Job: hold one component of a two-part adhesive while a piston pushes out an exact dose. The paste contains abrasive filler. Two per machine, side by side at 56 mm centres; 40 a year.

Datum: the cylinder's foot, upward.
- Foot: stands in a 44 mm bore, 4 deep, in an aluminium manifold, and must seal there.
- Upper hold: an aluminium plate, 22 thick, with a 42 mm bore and its underside 93 up. One M8 screw, midway between the two cylinders but 32 mm behind their axes, draws plate and manifold together. Both are screwed by their rear edges to a head plate, 127 mm behind the axes.
- Piston: 30 mm seals; its head moves between 5 and 131 up, and goes in from above.
- Rod guide: M36 x 1.5 outside, its lower end at 188.
- Pressure: 28 bar in use; a burst plug gives at 50 bar.

The filler decides the surface. The tube is turned from 304 hollow bar, bored and honed, and the 30 mm bore alone gets 20 µm of hard chrome.

Outside, a 43.9 mm body steps down to 41.9 at 93 mm. That shoulder sits under the plate, so the one screw clamps both cylinders without fixing threads of their own. It pulls 95 mm in front of the head plate and the cylinders stand at 127, so at most 95 / 127 = 75% of its force reaches them. The step is only 1 mm a side, less the lead-in of the plate's bore, so the screw's torque should be controlled.

A recess in the foot, 36 mm wide and 1.6 deep, squeezes a 2 mm O-ring by 0.4. Above the shoulder the wall is 5.95 mm, a fifth of the bore, so it counts as thick: at the bore 50 bar gives 5 x (41.9² + 30²) / (41.9² - 30²) = 15.5 MPa.

At the top the bore flares from 30 to 32.4 mm, so the seals slide in uncut, past an M36 x 1.5 thread that is wider than they are. The total length is 200 mm.

The model, in CadQuery:

```python
"""Metering cylinder."""

import cadquery as cq

LEAD_IN = 0.5
MID_TOP = -131
MID_T = 22
BASE_TOP = -242
BARREL_SINK = 4
BARREL_D = 44
BARREL_NECK = 42
BORE = 30
BARREL_L = 200
GUIDE_D = 36
GUIDE_IN = 12
FINE = 1.5


def barrel_outside():
    foot, neck, shoulder = BARREL_D / 2 - 0.05, BARREL_NECK / 2 - 0.05, MID_TOP - MID_T - BASE_TOP + BARREL_SINK
    return [(foot - LEAD_IN, 0), (foot, LEAD_IN), (foot, shoulder), (neck, shoulder), (neck, BARREL_L - LEAD_IN), (neck - LEAD_IN, BARREL_L)]


def barrel_inside(bore=BORE, thread=GUIDE_D):
    """O-ring seat, bore, the seals' lead-in, and the rod guide's M36 x 1.5."""
    floor = BARREL_L - GUIDE_IN - 5
    return [(18, 0), (18, 1.6), (bore / 2, 1.6), (bore / 2, floor - 4), (BORE / 2 + 1.2, floor), ((GUIDE_D - FINE) / 2, floor), ((GUIDE_D - FINE) / 2, floor + 4),
            (thread / 2, floor + 4), (thread / 2, BARREL_L)]


result = (
    cq.Workplane("XZ")
    .polyline(barrel_outside() + barrel_inside()[::-1])
    .close()
    .revolve(360, (0, 0), (0, 1))
)
```
